- Common pivot for boom, axle carriers and large cylinders of a paver laying machine; 3,150 a year.
- Passes two lugs, each 10 mm thick with a 25 mm reamed hole, 42 mm over their outer faces.
- Between them, in a gap of 22 mm, swings an eye 20 mm wide with a 25 mm bore, lined or greased.
- Worst load: 56.5 kN across the eye, from a cylinder at its relief pressure.
- It must not turn in the lugs. An 8 mm square bar, 18 mm long, is welded to one lug with its face 15.2 mm from the hole's centre.
- The lugs must not be pinched together when it is secured.
- Goes in from one side, comes out for service.
- Mud, cement dust, rain.

Two shear planes of 24.94 mm diameter carry 56.5 kN at 58 MPa. Bending between eye and lugs is the harder case, at about 200 MPa. 42CrMo4 takes that, and it can be induction hardened where the eye rubs. The pin is turned, hardened, ground to leave 0.06 mm of play, and zinc plated.

The head is 36 mm across and 8 mm high, with two milled flats 30 mm apart. One flat lies 0.2 mm from the welded bar, so the pin can't turn.

The ground length is 42.2 mm, a little more than the lugs measure. A nut on the M20 end therefore seats on the pin's shoulder and leaves the lugs free. A relief of 16.4 mm diameter ends the thread before that shoulder.

The model, in CadQuery:

```python
"""Pivot pin."""

import cadquery as cq

LUG_T = 10
PIN_D = 25
FORK_GAP = 22
FORK_W = FORK_GAP + 2 * LUG_T
PIN_PLAY = 0.06
END_PLAY = 0.2
PIN_HEAD = (36, 8)
PIN_FLATS = 30


def headed_pin(grip):
    """A pin with two flats on its head, a relief and an M20 end for its lock nut."""
    r, end, (head, high) = (PIN_D - PIN_PLAY) / 2, -grip - END_PLAY, PIN_HEAD
    pin = (
        cq.Workplane("XZ")
        .polyline([
            (0, high), (head / 2 - 1, high), (head / 2, high - 1), (head / 2, 0),
            (r, 0), (r, end + 1), (r - 1, end),
            (8.2, end), (8.2, end - 4), (10, end - 4),
            (10, end - 28 + 1.5), (10 - 1.5, end - 28), (0, end - 28),
        ])
        .close()
        .revolve(360, (0, 0), (0, 1))
    )
    flats = cq.Workplane("XY").rarray(PIN_FLATS + head, 1, 2, 1).rect(head, head).extrude(high)
    return pin.cut(flats)


result = headed_pin(FORK_W)
```
